- One piece has three jobs on a toy quadcopter's front arm: hold the motor up, cover its leads and stand on the ground.
- Datum: rotor axis at the underside of the arm; u points away from the body, z up.
- Motor: 7.0 mm across, base at z -7.9 mm. Two 0.6 mm leads leave the base and enter the arm.
- Arm: a channel 5.4 mm wide, open below, from the motor housing to u -40. It has 1.2 mm holes at u -12 and -28, starting at z 1.0.
- Housing: 9.6 mm across, with a catch 2.2 mm wide that stands out to u 5.6; its flat top is at z 2.5.
- Ground: z -34.7 mm.
- Landing load: 3.1 N upward on one leg.
- It should fit left and right arms, which are mirror images. 400,000 a year.

Making the piece symmetrical about the arm lets one ABS tool supply both sides. The cup round the motor is 9.45 mm across at the top. Small ledges in it meet the motor's base at z -7.9 and leave room below for the leads, which turn up through a well on the body side. Slots let air out.

A strip 1 mm thick closes the arm's channel. Its two pegs are hexagonal, 1.29 mm over corners, so the corners crush in the 1.2 mm holes and hold without close tolerances.

At the outer end a loop springs over the catch. Its legs are 1.0 mm thick and 4.4 mm free, and move 0.3 mm: 1.5 x 1.0 x 0.3 / 4.4² = 2.3 % strain with a rigid root, for a single snap. The window has 0.2 mm to spare above the catch, for a long motor.

The leg is a crescent, 8.4 mm wide at the top and 5 at the ground. The curve stiffens it for little mass.

CAD program (CadQuery, mm):

```python
"""Front leg."""

import math
import cadquery as cq

WALL = 1.0
LOW_DRAFT = 0.6
PLAY = 0.1
FRONT_SEAM = 34.7
FRONT_POD = 9.1
FRONT_CAP = 10.3
POD_FOOT_D = 9.6
CAP_TOP_D = 9.45
CAP_END_D = 9.2
CAP_SLOT_U, CAP_SLOT_W, CAP_SLOT_TOP = -1.5, 1.3, -4.9
WELL_END, WELL_W = -6.9, 4.1
LOOP_OUT, LOOP_W, LOOP_TOP, LUG_TOP, LUG_W = 6.3, 4.8, 3.6, 2.5, 2.2
LOOP_IN = LOOP_OUT - WALL
LOOP_ROOT = -1.7
LOOP_ROOM = 0.2  # past the barb, so that the loop drops in over a long motor too
MOTOR_D = 7.0
MOTOR_L = 16.0
LEG_TOP, LEG_END = (1.7, 4.2, 4.55, 2.1), (2.1, 2.5, 3.75, 2.65)  # crescent: horns' u, half width, back's u, hollow's u
ARM_W, ARM_WALL = 7.6, 1.1
COVER_START, COVER_END = -4, -39.8
COVER_PEGS = (-12, -28)
PEG_D = 1.2
PEG_L = 1.5
PRESS = 0.09


def tan(degrees):
    return math.tan(math.radians(degrees))


def prism(x0, x1, width, radius, z0, z1, draft=0.0, inset=0.0):
    """A rounded rectangle drawn from z0 to z1, narrowing on the way by its draft."""

    def outline(inset):
        return cq.Sketch().rect(x1 - x0 - 2 * inset, width - 2 * inset).vertices().fillet(radius - inset)

    end = outline(inset + abs(z1 - z0) * tan(draft)).moved(cq.Location((0, 0, z1 - z0)))
    return cq.Workplane(origin=((x0 + x1) / 2, 0, z0)).placeSketch(outline(inset), end).loft(ruled=True)


def spun(profile):
    """A solid of revolution about the upright axis, from (radius, z)."""
    return cq.Workplane("XZ").polyline(profile).close().revolve(360, (0, 0), (0, 1))


def crescent(plane, horn, half, back, hollow):
    return (
        plane.moveTo(horn, half)
        .threePointArc((back, 0), (horn, -half))
        .lineTo(horn, 1.3 - half)
        .threePointArc((hollow, 0), (horn, half - 1.3))
        .close()
    )


depth, height = FRONT_CAP, FRONT_POD
floor, half = WALL - depth, ARM_W / 2 - ARM_WALL - 1.6 * PLAY

# Cover of the arm, well and cap
part = cq.Workplane().box(COVER_START - COVER_END, 2 * half, WALL, centered=(False, True, False)).translate((COVER_END, 0, 0))
well = prism(WELL_END, -2, WELL_W, 1.6, WALL - 0.1, -depth, LOW_DRAFT).faces("<Z").edges().fillet(0.9)
part = (
    part.union(well)
    .cut(cq.Workplane().circle((POD_FOOT_D - 0.4) / 2).extrude(4))
    .union(spun([(0, 0), (CAP_TOP_D / 2, 0), (CAP_END_D / 2, -depth), (0, -depth)]))
)

# Loop
foot = LOOP_ROOT - WALL
side = [
    (3.8, LOOP_ROOT),
    (LOOP_IN, LOOP_ROOT),
    (LOOP_IN, LOOP_TOP - 0.3),
    (LOOP_IN + 0.2, LOOP_TOP),
    (LOOP_OUT, LOOP_TOP),
    (LOOP_OUT, foot),
    (3.8, foot),
]
loop = (
    cq.Workplane("XZ", origin=(0, LOOP_W / 2, 0))
    .polyline(side)
    .close()
    .extrude(LOOP_W)
    .edges(cq.selectors.NearestToPointSelector((LOOP_IN, 0, LOOP_ROOT)))
    .fillet(0.5)
    .edges(cq.selectors.NearestToPointSelector((LOOP_OUT, 0, foot)))
    .fillet(1.4)
)
loop_front = (
    cq.Workplane()
    .box(4, LOOP_W, LOOP_TOP - foot, centered=(False, True, False))
    .translate((3, 0, foot))
    .edges("|X and >Z")
    .fillet(1.0)
)
window_x = CAP_TOP_D / 2 + 0.05
loop_window = (
    cq.Workplane()
    .box(8 - window_x, LUG_W + 4 * PLAY, LUG_TOP + LOOP_ROOM + 3, centered=(False, True, False))
    .translate((window_x, 0, -3))
)
part = part.union(loop.intersect(loop_front)).cut(loop_window)

# Leg
leg = crescent(cq.Workplane(origin=(0, 0, 0.3 - depth)), *LEG_TOP)
leg = crescent(leg.workplane(offset=depth - 0.3 - FRONT_SEAM), *LEG_END).loft(ruled=True)
part = part.union(leg)

# Motor's room, its ledge and the well for the leads
ledge = height - WALL - MOTOR_L
room = spun([(0, 0), (MOTOR_D / 2 + 0.3, 0), (MOTOR_D / 2 + 0.16, -0.3), (MOTOR_D / 2 + 0.06, floor), (0, floor)])
rib = (
    cq.Workplane(origin=(0, 0, floor - 0.3))
    .center((2.65 + 4.0) / 2, 0)
    .rect(4.0 - 2.65, 1.2)
    .extrude(ledge - floor + 0.3, taper=LOW_DRAFT)
)
for angle in (35, 75, -35, -75):
    room = room.cut(rib.rotate((0, 0, 0), (0, 0, 1), angle))
part = part.cut(room).cut(prism(WELL_END + WALL, -1, WELL_W - 2 * WALL, 0.6, 3, floor, LOW_DRAFT, -0.02))

# Slots in the cap
slot_half = CAP_SLOT_W / 2
slot = (
    cq.Workplane("XZ", origin=(CAP_SLOT_U, -2.7, 0))
    .polyline([
        (-slot_half - 0.1, -depth - 0.5),
        (slot_half + 0.1, -depth - 0.5),
        (slot_half, CAP_SLOT_TOP),
        (-slot_half, CAP_SLOT_TOP),
    ])
    .close()
    .extrude(6 - 2.7)
    .edges("|Y and >Z")
    .fillet(slot_half - 0.05)
)
part = part.cut(slot).cut(slot.mirror("XZ"))

# Pegs
hexagon_d = PEG_D + PRESS  # its corners crush in the round hole
peg = cq.Workplane(origin=(0, 0, WALL - 0.5)).polygon(6, hexagon_d).extrude(PEG_L + 0.3)
peg_tip = (
    cq.Workplane(origin=(0, 0, WALL + PEG_L - 0.2))
    .polygon(6, hexagon_d)
    .workplane(offset=0.2)
    .polygon(6, hexagon_d - 2 * 0.1 / math.cos(math.radians(30)))
    .loft(ruled=True)
)
peg = peg.union(peg_tip)
for u in COVER_PEGS:
    part = part.union(peg.translate((u, 0, 0)))

result = part
```
